Metal core of a hand knob that clamps a tilt joint.

- Datum: the face that bears on a steel washer, 4.3 mm inside and 9 mm outside.
- On the joint's side, everything has 4.3 mm holes. An M4 nut lies from 13.4 to 16.6 mm beyond the datum; the end may stand out by up to 2 mm.
- On the other side, a plastic grip is moulded round the part. It is 14 mm long, Ø9 at the datum and Ø7.5 at its end. Its face toward the washer slopes back to 0.1 mm behind the datum at the rim.
- The clamp needs 640 N of pull, from 0.51 N·m on the grip. The plastic must not carry the clamping force.
- The knob is tightened and loosened by hand for years, and can be screwed right out.
- 20,000 a year.

An M4 thread at 640 N is stressed to 640 / 8.78 = 73 MPa, so size is no problem; wear and repeated tightening ask for steel. The stud is cold headed from bolt steel, its thread rolled, and it is hardened to 28 HRC.

The threaded side is 17.5 mm long, which passes the nut by 0.9 mm. Next to the shoulder a 1.2 mm neck of Ø3.55 gives the rolled thread room to end.

A Ø7 × 1.5 mm collar bears on the washer. It takes the clamping force at about 27 MPa and keeps it out of the plastic, which still has at least 0.9 mm of wall round it.

Behind the collar a Ø4.5 spigot runs 10.5 mm into the grip and ends 2 mm below its top. Its knurl passes on the torque, with only 1.5 MPa of shear in the plastic.

CAD program (FreeCAD, mm):

```python
"""Stud."""

import FreeCAD as App
import Part
from FreeCAD import Vector

M4 = 4
STUD_D, STUD_L, NECK_D, NECK_L, COLLAR_D, COLLAR_T, SPIGOT_D, SPIGOT_L = M4, 17.5, 3.55, 1.2, 7, 1.5, 4.5, 12

stud = Part.makeCylinder(STUD_D / 2, STUD_L - NECK_L, Vector(0, 0, -STUD_L))
neck = Part.makeCylinder(NECK_D / 2, NECK_L, Vector(0, 0, -NECK_L))
collar = Part.makeCylinder(COLLAR_D / 2, COLLAR_T)
# The spigot's knurl carries the knob's torque; it is drawn smooth
spigot = Part.makeCylinder(SPIGOT_D / 2, SPIGOT_L - COLLAR_T, Vector(0, 0, COLLAR_T))

result = stud.multiFuse([neck, collar, spigot]).removeSplitter()
Part.show(result)
```
